- Carries a belt's idler wheel and shifts ±2.5 mm along the belt to tighten it.
- Datum: the wheel's axis; x toward the motor, z up from the floor that the piece slides on.
- Wheel pin: 6.02 mm in diameter, pressed in, with a shoulder 11 across. The belt's middle is at z = 9.65.
- Belt load: up to 160 N toward the motor.
- Two guide rails flank it, their inner faces 45 mm apart.
- The wheel's lower flange turns at z = 3.85, and guide blocks pass at z = 4.
- A draw block under the floor moves it through two M4 screws from below, at (−4, ±14). The same screws clamp it.
- Away from the motor, 15 mm are free.
- Two a machine, 120 a year.

Less than 4 mm of height has to hold a pressed pin and two M4 threads. That decides for steel: 3 mm S235, laser-cut, with the pin's hole reamed to 5.98 mm and the threads tapped. It leaves 0.85 mm under the wheel.

The rails serve as its guide. At 44.4 mm wide it has 0.3 mm on each side, so it can't turn far as it is drawn along.

The belt pulls 9.65 mm above the floor and tries to tip the slide toward the motor. The plate therefore reaches 22 mm that way and only 10 mm the other. From the front edge to the screws the lever is 26 mm, and they have to hold 160 × 9.65/26 = 59 N down. If the front were as short as the back, it would be 110 N.

The corners have a 3 mm radius. The blackened surface needs no allowance in the pin's hole.

CAD program (CadQuery, mm):

```python
"""X idler slide. Runs between the rails."""

import cadquery as cq

RAIL_Y = 30
RAIL_W = 15
IDLER_SLIDE_T = 3
DRAW_BLOCK_X = -4
DRAW_BLOCK_PITCH = 28
DOWEL_TIGHT = 5.98


def pair(v):
    return (-v, v)


DRAW_BLOCK_HOLES = [(DRAW_BLOCK_X, y) for y in pair(DRAW_BLOCK_PITCH / 2)]

t = IDLER_SLIDE_T
slide = (
    cq.Workplane("XY")
    .center(6, 0)
    .rect(32, 2 * (RAIL_Y - RAIL_W / 2 - 0.3))
    .extrude(t)
    .edges("|Z")
    .fillet(3)
)
slide = slide.cut(cq.Workplane("XY").circle(DOWEL_TIGHT / 2).extrude(t))
slide = slide.cut(cq.Workplane("XY").pushPoints(DRAW_BLOCK_HOLES).circle(4 / 2).extrude(t))

result = slide
```
